- Holds the four planets of a nutrunner's fastest gear stage and drives the next stage's sun with 15.4 N m, 18.9 N m at the drive's limit.
- Datum: the planets' front ends; z rearward.
- Planets: 10 mm long, on 5 × 15.8 mm hardened rollers as pins, at radius 16.5, 90° apart. A 0.5 mm washer lies in front of each. A fixed plate holds them from behind.
- The sun leaves forward. Its stub is 6 mm long, with 20 teeth of module 0.9, 18.62 mm across.
- The next stage's carrier ends at z = -7.5; a 0.91 mm thrust washer lies against it.
- Ring gear teeth surround everything, 46.3 mm across their tips.
- There is no bearing: the planets' teeth must be free to centre the part.
- Grease, about 2,200 rpm, 400 a year.

At this stage the pins are lightly loaded: 15.43 / 0.0165 / 4 = 234 N each. That allows a plain disc on one side of the planets instead of a cage. The load acts 5.5 mm from the disc, so a 5 mm pin sees 234 × 5.5 / 12.3 = 105 MPa in bending, and 129 MPa at the drive's limit.

The disc is 6 mm thick, which fills the room between the washers but for 0.09 mm of end play. The pins are pressed 5.5 mm deep into reamed 4.98 mm holes, drilled through so that they can be pushed out again.

Its outside is 45.9 mm, 0.2 mm clear of the ring's tips all round, so the disc can float to where the planets centre it. The middle is broached with 20 teeth to take the sun's stub, so no key is needed. Tempered 42CrMo4, turned from bar, holds the press fits without hardening.

The part in CadQuery (millimetres):

```python
"""Planet carrier. Of the input stage. One cheek holds its short pins, which see 105 MPa when the part drives the sun with 15.4 N m.
Here z = 0 is the disc's front face, which lies at z = -6.5 from the brief's datum; z runs rearward in both."""

import math
import cadquery as cq

LEAD = 0.5  # lead-in chamfers
MODULE, PRESSURE_ANGLE, BACKLASH = 0.9, 20, 0.06
SUN_TEETH = 20
PLANETS, PLANET_R = 4, 16.5
STUB_D, STUB_BORE = 18.6, 16.4  # a sun's teeth run on, shortened, into its carrier
PIN_PRESS_D = 4.98
CARRIER_D = 45.9
INPUT_CARRIER_T = 6


def polar(radius, angle):
    return radius * math.cos(math.radians(angle)), radius * math.sin(math.radians(angle))


def flank_angle(r, module, teeth, angle, shift, thinned):
    """Half the angle, in degrees, that an involute tooth spans at radius r."""
    alpha, pitch_r = math.radians(angle), module * teeth / 2
    roll = math.acos(min(pitch_r * math.cos(alpha) / r, 1))
    thick = module * (math.pi / 2 + 2 * shift * math.tan(alpha)) - thinned
    return math.degrees(thick / 2 / pitch_r + math.tan(alpha) - alpha - math.tan(roll) + roll)


def toothed(root_d, tip_d, module, teeth, angle, shift, thinned):
    """Outline of involute teeth, one of them on +x."""
    root, tip = root_d / 2, tip_d / 2
    foot = max(root, module * teeth / 2 * math.cos(math.radians(angle)))
    flank = [(r, flank_angle(r, module, teeth, angle, shift, thinned)) for r in (foot + (tip - foot) * f for f in (0, 0.1, 0.35, 0.65, 1))]
    low, pitch = flank[0][1], 360 / teeth
    outline = cq.Workplane("XY").moveTo(*polar(root, -low))
    for k in range(teeth):
        mid = k * pitch
        rising = [polar(r, mid - a) for r, a in flank]
        falling = [polar(r, mid + a) for r, a in reversed(flank)]
        if foot > root:
            outline = outline.lineTo(*rising[0])
        outline = (
            outline.spline(rising[1:], includeCurrent=True)
            .threePointArc(polar(tip, mid), falling[0])
            .spline(falling[1:], includeCurrent=True)
        )
        if foot > root:
            outline = outline.lineTo(*polar(root, mid + low))
        outline = outline.threePointArc(polar(root, mid + pitch / 2), polar(root, mid + pitch - low))
    return outline.close()


STUB_FORM = (STUB_BORE - 0.2, STUB_D, MODULE, SUN_TEETH, PRESSURE_ANGLE, 0, BACKLASH - 0.04)
SUN_TURN = 180 / SUN_TEETH  # a gap of each sun faces each planet

stub = toothed(*STUB_FORM).extrude(INPUT_CARRIER_T).rotate((0, 0, 0), (0, 0, 1), SUN_TURN)

carrier = (
    cq.Workplane("XY")
    .circle(CARRIER_D / 2)
    .circle(STUB_BORE / 2)
    .extrude(INPUT_CARRIER_T)
    .faces("|Z")
    .edges()
    .chamfer(LEAD)
    .cut(stub)
    .faces(">Z")
    .workplane(origin=(0, 0, 0))
    .polarArray(PLANET_R, 0, 360, PLANETS)
    .hole(PIN_PRESS_D)
)

result = carrier
```
